- First gear of a servo's train, on the motor's shaft.
- Heights from the motor's front face.
- Shaft: 1.5 mm, with a flat 0.55 mm from its axis that runs from 1.2 to the shaft's end at 3.2. The motor's boss ends at 1.0.
- Drives a 50-tooth hard-anodised aluminium wheel five times slower: module 0.3, 20 degree teeth, profile shift -0.4, centres 9.0 mm, face from 2.1 to 2.9.
- A fixed plastic roof hangs at 3.5.
- 10.3 mN m when stalled, 24,400 rpm running free, frequent reversals.
- Greased, closed gear room, up to about 70 °C.
- 50,000 a year.

A 5:1 ratio to a 50-tooth wheel makes this a ten-tooth pinion. The load is light: 0.0103 / 0.0015 = 7 N at the pitch circle. Brass carries that, cuts cleanly at module 0.3 and runs well against a hard wheel, so it is turned from bar and hobbed, with no heat treatment.

A profile shift of +0.4 matches the wheel and nearly removes the undercut that ten teeth would have. It also raises the root to 2.49 mm, which leaves 0.5 mm of metal round the bore.

The bore is broached to 1.49 mm with a flat, for a press fit on the shaft; the flat takes the torque in reversals. At 2 mm long the pinion fills the shaft from 1.2 to 3.2. That covers the wheel's face with room at both ends and leaves 0.3 mm under the roof.

The part in CadQuery (millimetres):

```python
"""Motor pinion. Its underside is at z = 0, which is 1.2 above the motor's front face."""

import math
import cadquery as cq

MODULE, TEETH, PRESSURE, SHIFT = 0.3, 10, 20, 0.4
PINION_THIN = 0.01  # taken off the tooth's thickness, for backlash; the wheel's teeth are cut thinner still, for their hard anodising

MOTOR_PINION_H = 2
MOTOR_PINION_BORE, MOTOR_FLAT = 1.49, 0.55  # the flat is measured from the axis

TIP_D = MODULE * (TEETH + 2 + 2 * SHIFT)
ROOT_D = MODULE * (TEETH - 2.5 + 2 * SHIFT)


def polar(radius, degrees):
    return radius * math.cos(math.radians(degrees)), radius * math.sin(math.radians(degrees))


def half_tooth(radius):
    """Half the angle that an involute tooth takes up at a radius, in degrees."""
    pressure, pitch_r = math.radians(PRESSURE), MODULE * TEETH / 2
    thickness = MODULE * (math.pi / 2 + 2 * SHIFT * math.tan(pressure)) - PINION_THIN
    roll = math.acos(min(pitch_r * math.cos(pressure) / radius, 1))
    return math.degrees(thickness / 2 / pitch_r + math.tan(pressure) - pressure - math.tan(roll) + roll)


def toothed():
    """The pinion's outline, with a tooth on +x."""
    tip, root, pitch = TIP_D / 2, ROOT_D / 2, 360 / TEETH
    flank = [(r, half_tooth(r)) for r in (root + (tip - root) * k / 4 for k in range(5))]
    outline = cq.Workplane("XY").moveTo(*polar(root, -flank[0][1]))
    for k in range(TEETH):
        middle = k * pitch
        rise = [polar(r, middle - a) for r, a in flank]
        fall = [polar(r, middle + a) for r, a in reversed(flank)]
        outline = (
            outline.spline(rise[1:], includeCurrent=True)
            .threePointArc(polar(tip, middle), fall[0])
            .spline(fall[1:], includeCurrent=True)
            .threePointArc(polar(root, middle + pitch / 2), polar(root, middle + pitch - flank[0][1]))
        )
    return outline.close()


def flatted_bore():
    """The motor pinion's broached hole."""
    radius = MOTOR_PINION_BORE / 2
    half_flat = math.sqrt(radius**2 - MOTOR_FLAT**2)
    return (
        cq.Workplane("XY")
        .moveTo(MOTOR_FLAT, half_flat)
        .threePointArc((-radius, 0), (MOTOR_FLAT, -half_flat))
        .close()
    )


def make_motor_pinion():
    body = toothed().extrude(MOTOR_PINION_H)
    return body.cut(flatted_bore().extrude(MOTOR_PINION_H))


result = make_motor_pinion()
```
